Rear shell of a toy spider, 200,000 a year. It hides a fan motor and a circuit board, and frames a separate back panel in a second colour.

Datum in mm: x from the centre line, y toward the tail, z up from the ground.

- Screws, 1.7 mm, from below at (±27.5,45.8); the base's cups accept 3.8 posts down to z 4.6.
- Screws from above at (±21,7), into 3.8 posts whose tops are at z 29.5.
- The back panel comes up from inside. It has four 2.2 holes at (±9.6,24.4) and (±10.2,40).
- The fan motor's leads reach z 37 near (-4,37). An infrared receiver at (0,14.7), top z 37.2, looks up through the panel.
- The waist cover's tail band, top z 13.0, runs close behind two switches at (±15.5,60.5), at about y 64 to 66 there. Keeper ribs at x ±15.6 and ±19.2 reach from it over the switches. A thumb pushes each switch up with 5 N, and the band is too soft to hold alone.
- The waist's deck is at z 26.2 as far back as y 34.5.
- The waist cover's arched back rises from the deck to 0.15 under this shell's 1 mm wall, out to x ±25.1 and back to y 63.6, with an opening for the back panel.

The leads at z 37 set the height: the crown of the dome is at z 41.2, with a 1 mm wall, which leaves room for the panel between. It is ABS, moulded in one piece and open below.

A large window in the top shows the back panel. Four pegs, 2.0 mm in diameter, hang beside it and enter the panel's 2.2 mm holes, so the panel is placed from inside and glued with no mark outside. Smaller windows on the flanks show the waist cover.

The thumb's push on the switches has to end in something stiff. Two ribs, 0.9 mm thick at x ±15.6, run down from the tail's roof and stand on the band at z 13.0.

The front screws sit in round bosses with their seats at z 30.6, below the boss tops at 33.2. Two long posts take the rear screws from below. The armour plates stand 0.25 to 1 mm proud of the dome.

CAD program (CadQuery, mm):

```python
"""Abdomen."""

import math
import cadquery as cq

WALL = 1.0
SIDES = (1, -1)  # left, right
PILOT_D, CLEAR_D, BOSS_D, HEAD_ROOM_D = 1.35, 1.9, 3.8, 3.7
CUP_TOP_Z = 4.6
SWITCH_KEEPERS = [(15.6, 61.5), (19.2, 60.0)]
DECK_Z = 26.2
BAND_Z = 13.0
ABDOMEN = (36.0, 4.0, 41.2, (37.5, 2.1), (41.0, 3.0), (38.0, 1.9))
ABDOMEN_Z, ARCH_Y = 11.0, 34.5
BACK_WINDOW = [(0, 4.8), (8.6, 12.5), (8.8, 20.2), (6, 21.2), (7.2, 25.8), (14.5, 32.5), (14.3, 37.6), (12.2, 38.2), (6.4, 34.4), (6.2, 40), (11.8, 43.5), (16.6, 46), (11.5, 51.8), (0, 55)]
SIDE_WINDOWS = [[(14.3, 15.3), (24.2, 23.6), (24.5, 30), (23.3, 36), (19.3, 35), (19.2, 26.2), (14.1, 20.1)], [(13, 57.2), (20, 49.5), (22, 51.6), (15, 59.4)]]
CLAW_PLATES = [[(5, 20.6), (9, 21.2), (14.6, 20.2), (19.8, 26), (19.9, 35.6), (13.5, 36.6), (13.5, 33), (6, 26)], [(5.5, 33), (12.3, 37.5), (16.5, 39.5), (19, 46.5), (16, 46.8), (5.5, 41)]]
BROW_PLATE = [(0, 0), (5.4, 1), (7.2, 6), (5.5, 9), (7.4, 13.5), (0, 13.5)]
BROW_BORDER = [(0, -1), (10, 2), (11.6, 14), (8.4, 17), (0, 17)]
CLAW_FACET = [(9.3, 21.6), (13.8, 20.8), (18.4, 26.4), (15.8, 28.4), (10.8, 25.1)]
FLANK_PLATE = [(30.5, 39), (45, 36.5), (45, 56), (26, 52)]
FLANK_RIBS = [[(31.2 - 0.7 * k, 40.2 + 2.2 * k), (40, 43.2 + 2.2 * k), (40, 44.5 + 2.2 * k), (30.8 - 0.7 * k, 41.4 + 2.2 * k)] for k in range(5)]
BAND_OUTLINE, BAND_TOP = [(5, -4.4), (11.5, -1.2), (12.6, 1.6), (20, 4.5), (20, 12)], 30.2
CLASP_LOW, CLASP_HIGH, CLASP_Z = [(6, -4.9), (7.4, 0.5), (4.4, 6)], [(3, -2.8), (3.6, 0.5), (1.8, 3)], 33.6
ABDOMEN_BOSS, SHELL_BOSS_D, ABDOMEN_BOSS_Z, BOSS_FOOT_Z, BOSS_SEAT_Z = (21.0, 7.0), 6.2, 33.2, 29.5, 30.6
RIM_HOSE = [(23.6, 10, 28.6), (27.4, 14.6, 28.6), (29.8, 19.4, 28.6), (30.6, 24, 28.8)]
RIM_WEB = [(19, 9), (23.2, 10.2), (27, 14.8), (29.4, 19.6), (30.2, 24.2), (29, 30), (19, 30)]
SHOULDER = [(17, 10, 26.4), (20.6, 15.5, 28.4), (23.6, 21.5, 29.4), (25.6, 28, 29), (26.6, 33.5, 26.6), (27.4, 38, 21.6), (27.2, 42, 16)]
TAIL_PLATES = [(55.5, 66, 7.5, 34.6, 31.6), (62, 77.5, 6.5, 26.5, 24)]  # y from, y to, half width, z of the crest from, z to
ABDOMEN_POSTS = [(27.5, 45.8), (-27.5, 45.8)]
TAIL_RIB_Y, TAIL_RIB_T = 64.0, 0.9  # over the waist cover's switch keepers
BACK_PEGS = [(9.6, 24.4), (10.2, 40)]
PEG_D = 2.0
PEG_DEEP = 4.2
DOMES = {}  # the domes made so far, by sizes and depth


def sin(degrees):
    return math.sin(math.radians(degrees))


def cos(degrees):
    return math.cos(math.radians(degrees))


def both(half):
    """A whole outline from its left half."""
    return [*half, *[(-x, y) for x, y in reversed(half) if x]]


def flipped(points, side):
    return [(side * p[0], *p[1:]) for p in points]


def group(parts):
    """Several bodies on one stack."""
    return cq.Workplane("XY").newObject([shape for part in parts for shape in part.vals()])


def inset(points, by):
    """A polygon with every edge moved inward."""
    turn = math.copysign(1, sum(a[0] * b[1] - a[1] * b[0] for a, b in zip(points, points[1:] + points[:1])))
    out = []
    for a, b, c in zip(points[-1:] + points[:-1], points, points[1:] + points[:1]):
        u = cq.Vector(b[0] - a[0], b[1] - a[1], 0).normalized()
        v = cq.Vector(c[0] - b[0], c[1] - b[1], 0).normalized()
        step = turn * by / (1 + u.dot(v))
        out.append((b[0] - (u.y + v.y) * step, b[1] + (u.x + v.x) * step))
    return out


def tapered(low, z0, high, z1):
    wires = [cq.Wire.makePolygon([cq.Vector(x, y, z) for x, y in points], close=True) for points, z in ((low, z0), (high, z1))]
    return cq.Workplane(obj=cq.Solid.makeLoft(wires, True))


def prism(points, z0, z1, draft=0):
    """An upright prism on the polygon at z0, which narrows toward z1 by the draft."""
    if draft:
        return tapered(points, z0, inset(points, abs(z1 - z0) * math.tan(math.radians(draft))), z1)
    return cq.Workplane("XY", origin=(0, 0, z0)).polyline(points).close().extrude(z1 - z0)


def rectangle(x0, x1, y0, y1):
    return [(x0, y0), (x1, y0), (x1, y1), (x0, y1)]


def rib(x0, x1, y0, y1, root, tip, draft=0.6):
    """A drafted rib, sized at its tip."""
    return prism(rectangle(x0, x1, y0, y1), tip, root, -draft)


def rod(start, way, length, d, end_d=None):
    start, way = cq.Vector(start), cq.Vector(way)
    if end_d:
        return cq.Workplane(obj=cq.Solid.makeCone(d / 2, end_d / 2, length, start, way))
    return cq.Workplane(obj=cq.Solid.makeCylinder(d / 2, length, start, way))


def post(x, y, root, tip, d, draft=0.8):
    """A drafted post or core pin along z, sized at its tip."""
    length = abs(tip - root)
    return rod((x, y, tip), (0, 0, root - tip), length, d, d + 2 * length * math.tan(math.radians(draft)) if draft else None)


def bore(x, y, z0, z1, d):
    return post(x, y, z0, z1, d, 0)


def lead_in(x, y, z, d, size=0.3):
    """The chamfer at the mouth of a hole that runs up from z."""
    return rod((x, y, z - 0.1), (0, 0, 1), size + 0.2, d + 2 * size + 0.2, d - 0.2)


def pilot(x, y, mouth, depth=5.6):
    return [post(x, y, mouth - 0.1, mouth + depth, PILOT_D - 0.07, 0.7), lead_in(x, y, mouth, PILOT_D, 0.2)]


def bead(at, r, depth, turn=0):
    """A ball with a drafted foot under it, so that it leaves the mould upward."""
    rim, foot = (r * cos(8), r * sin(8)), (r * cos(8) + depth * math.tan(math.radians(8)), r * sin(8) - depth)
    return (
        cq.Workplane("XZ")
        .moveTo(0, r)
        .threePointArc((r * cos(50), r * sin(50)), rim)
        .lineTo(*foot)
        .lineTo(0, foot[1])
        .close()
        .revolve(360, (0, 0, 0), (0, 1, 0))
        .rotate((0, 0, 0), (0, 0, 1), turn)
        .translate(at)
    )


def hose(path, r, ribs, depth):
    """A ribbed hose: a row of beads along a curve."""
    curve = cq.Edge.makeSpline([cq.Vector(*p) for p in path])
    beads = []
    for k in range(ribs):
        t = k / (ribs - 1)
        way = curve.tangentAt(t)
        beads.append(bead(curve.positionAt(t), r, depth + t, math.degrees(math.atan2(way.y, way.x)) + 90))
    return group(beads)


def arch(centre, half, rise, drop, draft=2):
    """A round-topped outline whose sides spread by the draft down to drop below its centre."""
    x, y, z = centre
    spread = math.tan(math.radians(draft))
    top = [cq.Vector(x + half * cos(a), y, z + rise * sin(a)) for a in range(0, 181, 30)]
    feet = [cq.Vector(x + s * (half + drop * spread), y, z - drop) for s in (-1, 1)]
    crown = cq.Edge.makeSpline(
        top,
        tangents=[cq.Vector(-spread, 0, 1), cq.Vector(-spread, 0, -1)],
        parameters=[k * (half + rise) * math.pi / 12 for k in range(7)],
        scale=False,
    )
    return cq.Wire.assembleEdges([crown, cq.Edge.makeLine(top[-1], feet[0]), cq.Edge.makeLine(*feet), cq.Edge.makeLine(feet[1], top[0])])


def dome_plan(sizes, z, deep=0):
    """Half width, front and rear of a dome at a height, deep under its skin."""
    crown_y, z0, top, *reaches = sizes
    h = (z - z0) / (top - deep - z0)
    half, front, rear = ((reach - deep) * (1 - h ** n) ** (1 / n) for reach, n in reaches)
    return half, crown_y - front, crown_y + rear


def dome_z(sizes, x, y, deep=0):
    """The height of a dome over a point."""
    low, high = sizes[1], sizes[2] - deep
    for _ in range(30):
        z = (low + high) / 2
        half, front, rear = dome_plan(sizes, z, deep)
        low, high = (z, high) if math.hypot(x / half, (2 * y - front - rear) / (rear - front)) < 1 else (low, z)
    return z


def dome(sizes, deep=0):
    """A dome lofted through its plans, the lowest 6.2 to 6.5 over its widest line, on a nearly upright foot 6 high."""
    if (sizes, deep) not in DOMES:
        z0, top = sizes[1], sizes[2] - deep
        plans = []
        for h in (0.17, 0.33, 0.49, 0.63, 0.75, 0.85, 0.92, 0.965, 0.988, 0.998):
            z = z0 + h * (top - z0)
            plans.append((z, *dome_plan(sizes, z, deep)))
        z, half, front, rear = plans[0]
        plans = [(z - 6, half + 0.3, front - 0.3, rear + 0.3), *plans]
        rings = [[cq.Vector(half * sin(a), (front + rear) / 2 + (rear - front) / 2 * cos(a), z) for a in range(10, 370, 30)] for z, half, front, rear in plans]
        wires = [cq.Wire.assembleEdges([cq.Edge.makeSpline(ring, periodic=True, parameters=list(range(13)))]) for ring in rings]
        DOMES[sizes, deep] = cq.Solid.makeLoft(wires)
    return cq.Workplane(obj=DOMES[sizes, deep])


def relief(sizes, outline, height, draft=0):
    """An armour plate that stands proud of a dome."""
    return dome(sizes, -height).intersect(prism(outline, sizes[1] + 4, sizes[2] + 3, draft))


def across(profile, x0=-70, x1=70):
    """A prism along x on a polygon of (y, z)."""
    return cq.Workplane("YZ", origin=(x0, 0, 0)).polyline(profile).close().extrude(x1 - x0)


def turned(profile):
    """A body of revolution about z on a polygon of (radius, z)."""
    return cq.Workplane("XZ").polyline(profile).close().revolve(360, (0, 0, 0), (0, 1, 0))


def hanging_post(x, y, root, tip=CUP_TOP_Z):
    """A post that takes a screw from below."""
    return post(x, y, root, tip, BOSS_D).cut(group([*pilot(x, y, tip), lead_out(x, y, tip, BOSS_D)]), clean=False)


def lead_out(x, y, z, d, size=0.3):
    """What a chamfer takes off the end of a pin that runs up from z."""
    ring = turned([(d / 2 - size - 0.1, -0.1), (d / 2 + 0.3, -0.1), (d / 2 + 0.3, size + 0.3)])
    return ring.translate((x, y, z))


def tail_plate(y0, y1, half, z0, z1, deep=0):
    """A gabled plate of the tail, whose sides and ends spread toward the foot."""
    def gable(y, crest, w, lean):
        half = [(0, crest - 1.2 * deep), (w - deep, crest - 0.6 * w - 0.6 * deep), (w - deep + 0.05 * (crest - 5), 5)]
        return cq.Wire.makePolygon([cq.Vector(x, y + lean * (crest - z), z) for x, z in both(half)], close=True)

    return cq.Workplane(obj=cq.Solid.makeLoft([gable(y0 + deep, z0, half, -0.05), gable(y1 - deep, z1, half * 0.65, 0.05)], True))


def shell_boss(x, y, root, top):
    return post(x, y, root, top, SHELL_BOSS_D, 1.5).edges(">Z").fillet(0.9)


def shell_boss_hole(x, y):
    return [post(x, y, 37, BOSS_SEAT_Z, HEAD_ROOM_D), bore(x, y, BOSS_FOOT_Z - 0.5, BOSS_SEAT_Z + 0.5, CLEAR_D)]


def shell_boss_socket(x, y):
    return post(x, y, 22, BOSS_FOOT_Z, BOSS_D + 0.2)


def abdomen_skin():
    """The abdomen's outside with its armour, windows and screw holes."""
    x, y = ABDOMEN_BOSS
    plates = [
        relief(ABDOMEN, both(BROW_BORDER), 0.25),
        relief(ABDOMEN, both(BROW_PLATE), 0.5),
        prism(both(BAND_OUTLINE), DECK_Z - 1, BAND_TOP, 4),
        tapered(both(CLASP_LOW), DECK_Z - 1, both(CLASP_HIGH), CLASP_Z),
    ]
    for side in SIDES:
        plates += [relief(ABDOMEN, flipped(outline, side), 0.5) for outline in CLAW_PLATES]
        plates += [
            relief(ABDOMEN, flipped(CLAW_FACET, side), 0.8),
            relief(ABDOMEN, flipped(FLANK_PLATE, side), 0.5, 0.7),
            group([relief(ABDOMEN, flipped(outline, side), 1, 0.7) for outline in FLANK_RIBS]),
            cq.Workplane(obj=cq.Solid.makeLoft([arch(at, 5.4, 3.6, 7, 4) for at in flipped(SHOULDER, side)])),
            shell_boss(side * x, y, DECK_Z - 1, ABDOMEN_BOSS_Z),
            prism(flipped(RIM_WEB, side), DECK_Z - 1, 29.3, 3),
            hose(flipped(RIM_HOSE, side), 2.0, 8, 4),
        ]
    plates += [tail_plate(*plate) for plate in TAIL_PLATES]

    skin = dome(ABDOMEN)
    for plate in plates:
        skin = skin.union(plate, clean=False)
    windows = [both(BACK_WINDOW), *(flipped(window, side) for window in SIDE_WINDOWS for side in SIDES)]
    holes = [bore(0, -0.6, 35, CLASP_Z - 0.5, 2.2), *shell_boss_hole(x, y), *shell_boss_hole(-x, y)]
    return skin.cut(group([prism(window, 21, 50) for window in windows]), clean=False).cut(group(holes), clean=False)


def abdomen_rooms():
    """Its hollow, and what it leaves open below and for the waist and legs."""
    x, y = ABDOMEN_BOSS
    arch_profile = [(-30, 0), (ARCH_Y + 2, 0), (ARCH_Y + 0.6, DECK_Z - 2), (ARCH_Y - 1.5, DECK_Z + 1), (ARCH_Y - 16, DECK_Z + 1), (ARCH_Y - 19, DECK_Z), (-30, DECK_Z)]
    clasp = tapered(inset(both(CLASP_LOW), 1.5), DECK_Z - 1, inset(both(CLASP_HIGH), 0.7), CLASP_Z - 1.7)
    below = prism(rectangle(-70, 70, -30, 100), -20, ABDOMEN_Z)
    return [dome(ABDOMEN, WALL), clasp, *(tail_plate(*plate, 1.1 * WALL) for plate in TAIL_PLATES), below, across(arch_profile), shell_boss_socket(x, y), shell_boss_socket(-x, y)]


def abdomen_inside():
    """Screw posts, the pegs that take the back plate, and the ribs that hold the waist cover's tail down over the switches."""
    posts = [hanging_post(x, y, 30).intersect(dome(ABDOMEN, WALL / 2)) for x, y in ABDOMEN_POSTS]
    pegs = [bore(x, y, dome_z(ABDOMEN, x, y) - 0.4, dome_z(ABDOMEN, x, y) - PEG_DEEP, PEG_D) for x, y in BACK_PEGS + flipped(BACK_PEGS, -1)]
    ribs = [rib(x - TAIL_RIB_T / 2, x + TAIL_RIB_T / 2, TAIL_RIB_Y, 75, 30, BAND_Z).intersect(dome(ABDOMEN, WALL / 2)) for x in (side * SWITCH_KEEPERS[0][0] for side in SIDES)]
    return posts + pegs + ribs


piece = abdomen_skin()
for room in abdomen_rooms():
    piece = piece.cut(room, clean=False)

result = piece.union(group(abdomen_inside()), clean=False)
```
